- Last gear of the joint that lifts a surgical robot's arm; swings through 130°.
- Pinion: 14 teeth, normal module 0.3, right-hand helix of 15°, shift +0.55, 4.6 mm wide, centres 7.80 mm apart. Ratio 2.5:1.
- Axle, measured from its first bearing's face: a ground round land of 4.18 mm from 0 to 2.8 mm; from there on 4 mm, with two flats 3.2 mm apart.
- Room along the axle: 1.15 to 5.85 mm, then the arm's link. The housing ends 5.96 mm below the axis.
- Torque: 0.98 N m rated, 1.3 peak. No sensor sees the play in this mesh.
- Fluids can get in.
- 100 a year.

At 0.98 N m the teeth carry 0.98 / 0.00544 = 180 N, so the wheel takes all the room there is. It has 35 teeth and is 11.5 mm over the tips, 0.2 mm inside the housing's end. It is 4.3 mm wide in a gap of 4.7. Even so, I estimate 1,750 MPa of contact stress at rated torque, which makes it a wear part.

420 stainless, hardened to HRC 54, stands both the fluids and, for a limited life, that pressure. The left-hand helix keeps more than one tooth in mesh, and the teeth are thinned by only 0.05 of the module, for little play.

Two broached flats pass the torque, but their play cannot centre a gear this fine. A recess in one face, 4.2 mm across and 1.4 mm deep, therefore sits on the axle's ground land and does the centring.

CAD program (CadQuery, mm):

```python
"""Helical wheel. Z = 0 is its face toward the arm's link, 5.7 mm along the axle; Z runs back toward the first bearing, and the recess is in the top face."""

import math
import cadquery as cq

BOND = 0.03  # play of a bonded seat
CLOSE_BACKLASH = 0.05  # of the module, on each gear; the close one for this mesh, where no sensor sees the play
AXLE_D = 4
AXLE_FLAT = 1.6
MODULE, TEETH, SHIFT, WIDTH, HELIX = 0.3, 35, 0.1, 4.3, -15
RECESS_D, RECESS_DEPTH = 4.2, 1.4  # a land of the axle centres it in the recess

PITCH_RADIUS = MODULE * TEETH / 2 / math.cos(math.radians(HELIX))


def polar(distance, angle):
    return distance * math.cos(math.radians(angle)), distance * math.sin(math.radians(angle))


def flank(radius, teeth, module, thinned, shift, angle):
    """Radius and half angle of a tooth at its root, on the involute's middle, and at its tip."""
    base, root, tip = radius * math.cos(angle), radius + module * (shift - 1.25), radius + module * (shift + 1)
    involute = lambda a: math.tan(a) - a
    half = (math.pi / 2 + 2 * shift * math.tan(angle) - thinned) / teeth + involute(angle)
    return [(r, math.degrees(half - involute(math.acos(min(base / r, 1))))) for r in (root, (max(base, root) + tip) / 2, tip)]


def tooth_outline(turn):
    """The gear across its axis, a tooth at the angle turn from +X."""
    angle = math.atan(math.tan(math.radians(20)) / math.cos(math.radians(HELIX)))
    side = flank(PITCH_RADIUS, TEETH, MODULE, CLOSE_BACKLASH, SHIFT, angle)
    outline = cq.Workplane("XY")
    for k in range(TEETH):
        middle = turn + 360 * k / TEETH
        rise, fall = ([polar(r, middle + way * a) for r, a in side] for way in (-1, 1))
        outline = outline.lineTo(*rise[0]) if k else outline.moveTo(*rise[0])
        outline = outline.threePointArc(rise[1], rise[2]).lineTo(*fall[2]).threePointArc(fall[1], fall[0])
    return outline.close()


# The toothed rim; a helical tooth lies on +X at half its width
twist = math.degrees(WIDTH * math.tan(math.radians(HELIX)) / PITCH_RADIUS)
wheel = tooth_outline(-twist / 2).twistExtrude(WIDTH, twist)

# A broached hole for a shaft with two flats
keyed_hole = (
    cq.Workplane("XY")
    .circle((AXLE_D + BOND) / 2)
    .extrude(WIDTH)
    .intersect(cq.Workplane("XY").rect(2 * AXLE_FLAT + BOND, 2 * AXLE_D).extrude(WIDTH))
)
recess = cq.Workplane("XY", origin=(0, 0, WIDTH)).circle(RECESS_D / 2).extrude(-RECESS_DEPTH)

result = wheel.cut(keyed_hole).cut(recess)
```
